A hook-stick lever on top of an enclosure's cover must turn a crank underneath it. This part joins the two and is their bearing.

From the cover's outer face, the lever's underside is 11 mm up and the crank's top is 5 mm down. Between them are the 1.5 mm cover, with a 44 mm hole, and a 3 mm steel plate under it, with a 43 mm hole that serves as the bearing. Two M8 bolts, 26 mm apart across the centre, pass from the lever into threads in the crank.

The stick pulls with up to 300 N at 169 mm from the centre, and the crank pushes back at a radius of 103 mm. The lever swings 70°. Indoors, greased, 500 a year.

The part is round, stepped and clamped between two plates, so I turn it from S235 bright bar, drill it in a jig and zinc plate it.

The upper body is 54 mm in diameter and 11 mm long. It overlaps the cover's hole by 5 mm all round, which keeps the lever from dropping through. Below it a spigot of 42.7 mm, 5 mm long, runs in the 43 mm hole. The sheets take up 4.5 mm, so with the bolts tight against the crank the lever still turns with 0.5 mm of end play.

The worst side load is the stick's 300 N plus the crank's reaction, 300 x 169 / 103 = 490 N. Over 42.7 x 3 mm of bearing that is about 6 MPa.

Two 8.4 mm holes run right through and leave 4 mm of wall to the spigot's edge. The bolts carry the torque from lever to crank.

The model, in CadQuery:

```python
"""Lever hub."""

from math import cos, radians, sin
import cadquery as cq

HEIGHT = 275
SHEET = 1.5
WALL_TOP = HEIGHT - SHEET
HUB_HOLE = 8.4
HUB_PITCH = 26
HUB_ANGLE = -50
PLAY = 0.3
LEVER_Z = 286
LEVER_HOLE = 43
LEVER_HUB_D = 54
DOUBLER_T = 3
CRANK_Z = WALL_TOP - DOUBLER_T - 0.5


def polar(r, angle):
    return r * cos(radians(angle)), r * sin(radians(angle))


HUB_SCREWS = [polar(i * HUB_PITCH / 2, HUB_ANGLE) for i in (-1, 1)]

hub = (
    cq.Workplane("XY")
    .circle(LEVER_HUB_D / 2)
    .extrude(LEVER_Z - HEIGHT)
    .faces("<Z")
    .workplane()
    .circle((LEVER_HOLE - PLAY) / 2)
    .extrude(HEIGHT - CRANK_Z)
    .faces(">Z")
    .workplane(origin=(0, 0, 0))
    .pushPoints(HUB_SCREWS)
    .hole(HUB_HOLE)
)

result = hub
```
